A gripper's two jaws are kept centred by a bought double-rack unit. It needs a carrier across the gripper's two main beams.

Datum: middle of the gripper, at the beams' underside.
- Beams: 60 mm wide, centred at x +-155 mm. Each has two M8 threads from below, at y +-17 mm.
- Rack unit: hangs underneath on two M8 screws at x +-28 mm, which reach 15 mm into the carrier. Its racks run along x, 25 mm below its own top face, and must lie 50 mm below the beams.
- Room: 500 mm along x, as the jaws close in on both sides; 260 mm along y.
- Load: 3.4 kN along x at the racks, if one jaw loses its air.
- The robot carries this, so weight counts. 60 a year.

The racks sit 25 mm under their unit's top and 50 mm under the beams, so the carrier is 25 mm thick. A plain flat bar does the rest.

I take 60 x 25 mm 6061-T6, sawn to 370 mm, which ends flush with the beams' outer sides. Along x, 3.4 kN acts 37.5 mm below the bar's middle and bends it with about 63 N m on each side of the unit. Across a thread that is some 12 MPa, so steel would only add weight.

Four 9 mm holes take the screws up into the beams. They lie 13 mm from the bar's edges, which leaves room for the heads. Two M8 threads, 18 mm deep, hold the rack unit; being blind, they keep the upper face closed. Sawing, drilling and tapping are all it needs before paint.

The part in CadQuery (millimetres):

```python
"""Rack bridge. Z = 0 is its underside; the beams rest on its upper face, at Z = 25."""

import cadquery as cq

PITCH = {3: 0.5, 4: 0.7, 5: 0.8, 6: 1, 8: 1.25, 10: 1.5, 12: 1.75, 16: 2, 20: 2.5, 24: 3}
CLEAR = {3: 3.4, 4: 4.5, 5: 5.5, 6: 6.6, 8: 9, 10: 11, 12: 13.5, 16: 17.5, 20: 22, 24: 26}
BEAM_X = 155
CROSS_SCREWS = 17
RACK_SCREWS = 56
BRIDGE = (370, 60, 25)


def tapped(body, points, m, depth):
    """A blind thread, drilled three pitches deeper."""
    return (
        body.pushPoints(points).hole(m, depth)
        .pushPoints(points).hole(m - PITCH[m], depth + 3 * PITCH[m])
    )


RACK_HOLES = [(side * RACK_SCREWS / 2, 0) for side in (-1, 1)]

bridge = (
    cq.Workplane("XY")
    .box(*BRIDGE, centered=(True, True, False))
    .faces("<Z").workplane(origin=(0, 0, 0))
    .rarray(2 * BEAM_X, 2 * CROSS_SCREWS, 2, 2)
    .hole(CLEAR[8])
)
bridge = tapped(bridge, RACK_HOLES, 8, 18)

result = bridge
```
